Design the side wall of a control box for a grinding machine. Each box has a left and a right one, which makes 240 a year.

Measure forward and up from the box's lower rear edge. The body is bent from 2 mm sheet; its front is at 180 mm, and the button plate with its gasket stands 4 mm in front of that. A hood covers the top and reaches forward to 230 mm, to keep lamp light and drips off the buttons. It has a lip down each side, in the plane of your wall. The lip's lower edge runs from 286 mm high at the rear to 302 mm at the hood's front. All these edges are to be joined tight, because coolant mist gets everywhere. Hands must reach the lower buttons from the side.

A flat blank is enough: 2 mm steel like the body, laser cut, welded along its edges and painted. Without bends it has no hand, so one shape serves both sides.

The foot is 184 mm deep. That is 4 mm more than the body, so the wall ends flush with the button plate and covers the edges of plate and gasket.

The top edge follows the hood's lip, rising 4 degrees to the front, and butts against it in one plane for a clean weld. There the wall runs out to the hood's full reach and closes the visor at the side. From that tip the front edge slants back to the plate's face at 202 mm high and then drops straight down. The upper buttons are shaded, and the lower ones stay open to the hand.

CAD program (OpenSCAD, mm):

```openscad
// Pendant side: the side wall of the control box.
// Drawn in the machine's coordinates: the box's lower rear edge is at x = 600, y = 1268; forward is -x, up is +y.

$fn = 96;

SHEET = 2;
PENDANT_Y = [420, 600];
PENDANT_Z = [1268, 1568];
VISOR = [50, 1470];
VISOR_RISE = 4;
HOOD_LIP = 14;
HOOD_REACH = [-(PENDANT_Y[1] - PENDANT_Y[0]) - VISOR[0], 0];

// A point (y, z) of the hood, tilted by the visor's rise about the pendant's top rear edge.
function hood_seat(y, z) = [
    PENDANT_Y[1] + y * cos(VISOR_RISE) + z * sin(VISOR_RISE),
    PENDANT_Z[1] - y * sin(VISOR_RISE) + z * cos(VISOR_RISE)
];

front = PENDANT_Y[0];
rear = PENDANT_Y[1];
low = PENDANT_Z[0];

linear_extrude(height = SHEET)
    polygon([
        [front - 4, VISOR[1]],
        [front - 4, low],
        [rear, low],
        hood_seat(HOOD_REACH[1] + 1, -HOOD_LIP),
        hood_seat(HOOD_REACH[0], -HOOD_LIP)
    ]);
```
